A delivery cart charges itself by driving over a dock whose spring contacts press up against two metal pads in its belly. The pads are 28 x 70 x 5 mm, side by side with centres 60 mm apart, and each has two M5 screws 44 mm apart that also serve as cable studs. They carry 24 V and up to 14 A and must be insulated from each other and from the steel trough they look out of. The trough's floor is 2 mm thick, with an opening 102 x 84 mm centred on the pads and four M5 fixing holes 128 x 80 mm apart round it; inside, the trough is 186 mm wide. The pads must stand out below the floor. Design the piece that holds them, for dry indoor use, 400 a year.

The holder has to insulate and stay flat under the dock's push. Acetal does both and takes up little moisture. A plain sheet 6 mm thick, laser cut, needs no tool.

It lies on top of the trough's floor, so the contacts press it up against its four screws, and its own weight rests on steel. At 150 x 104 mm it overlaps the opening by 24 mm at the sides and 10 mm at the ends. The pads sit against its underside and hang through the opening: 5 mm of pad less 2 mm of floor leaves them 3 mm proud.

They stay 32 mm apart and 7 mm from the opening's edge. All eight holes are 6 mm, which gives the M5 screws 0.5 mm of play all round, and the corners are rounded to 8 mm.

The model, in CadQuery:

```python
"""Pad carrier."""

import cadquery as cq

CORNERS = ((1, -1), (-1, -1), (1, 1), (-1, 1))  # front left, front right, rear left, rear right
PAD_X = 30
PAD_SCREWS = 44
CARRIER = (150, 104, 6)
CARRIER_SCREWS = (128, 80)
PAD_STUDS = [(a * PAD_X, b * PAD_SCREWS / 2) for a, b in CORNERS]

carrier = (
    cq.Workplane("XY")
    .box(*CARRIER, centered=(True, True, False))
    .edges("|Z")
    .fillet(8)
)
screw_holes = (
    cq.Workplane("XY")
    .rarray(*CARRIER_SCREWS, 2, 2)
    .circle(3)
    .extrude(CARRIER[2])
)
stud_holes = (
    cq.Workplane("XY")
    .pushPoints(PAD_STUDS)
    .circle(3)
    .extrude(CARRIER[2])
)

result = carrier.cut(screw_holes).cut(stud_holes)
```
